- Hides the steel hub at the root of a feeler, on the side of a display figure's head, and keeps fingers off it.
- Datum: the middle of the hub, on the axis of its shaft; outward is positive.
- The hub is a steel collar, 30 mm across, from −8 to +8 mm. The shaft ends level with its outer face.
- A 12 mm steel rod leaves the hub square to the shaft at 0. The feeler's soft sleeve begins 23 mm from the axis.
- The cap lies in a recess in the side of the head, 49 mm wide, round at the rear and open in front. Where it has a floor, that is at −34 mm.
- It rocks with the hub by 10 degrees each way without rubbing.
- It goes on last, from outside, with hub and rod in place, and comes off for service only with a tool.
- 100 a year.

Visitors can press on it and it must come off over a finished joint, so it is soft: natural rubber, pressed between a cavity and one core.

Outside it is a 46 mm cylinder, which leaves 1.5 mm to the recess's wall and meets the sleeve's start at 23 mm. It runs from −32 to +19 mm. That stays 2 mm off the recess's floor and covers the shaft almost to it. The outer end is rounded with 18 mm.

The bore is 30.2 mm, open toward the head, and stops at +8 mm on the hub's face. This sets the depth by itself and leaves 11 mm of rubber over the shaft's end. The wall round the hub is 7.9 mm.

A 14 mm hole at the middle leaves the rod 1 mm all round, and a slit 25 mm long runs from it to the inner end. The core forms the bore; the hole is punched and the slit cut after moulding. As the cap slides on, the slit's lips are spread by hand over the rod and close again behind it. The hole's round edge keeps the slit from tearing further. Contact adhesive on the hub holds the cap.

A plain slot would pass the rod without stretching, but between the rod and the inner end it stays open, 14 mm wide and 26 mm long. The sleeve hides only part of that: a 12 mm finger can get in to the shaft and the hub's inner face. A finger can push loose lips apart too, so thin cyanoacrylate is run into the slit once the cap is on. For service the slit is cut open with a blade.

The part in FreeCAD (millimetres):

```python
"""Palp cap."""

import FreeCAD as App
import Part
from FreeCAD import Vector

SLIP = 0.2  # play of the glued bore on the hub
PALP_X = 88
WIRE_D = 12
COLLAR_D = 30
COLLAR_L = 16
CAP_D = 46
CAP_FROM = 56
CAP_TO = 107
SLIT = 0.2  # a blade's cut, glued shut once the cap is on


def palp_cap_body():
    body = Part.makeCylinder(CAP_D / 2, CAP_TO - CAP_FROM, Vector(0, 0, CAP_FROM - PALP_X))
    top = [e for e in body.Edges if e.CenterOfMass.z > CAP_TO - PALP_X - 0.01]
    return body.makeFillet(18, top)


def palp_cap_room():
    bore = Part.makeCylinder((COLLAR_D + SLIP) / 2, 80, Vector(0, 0, COLLAR_L / 2 - 80))
    length = CAP_D / 2 + 2
    rod = Part.makeCylinder(WIRE_D / 2 + 1, length, Vector(0, 0, 0), Vector(1, 0, 0))
    slit = Part.makeBox(length, SLIT, 80, Vector(0, -SLIT / 2, -80))  # its lips part to let the rod through
    return bore.multiFuse([rod, slit]).removeSplitter()


cap = palp_cap_body().cut(palp_cap_room()).removeSplitter()

result = cap
Part.show(result)
```
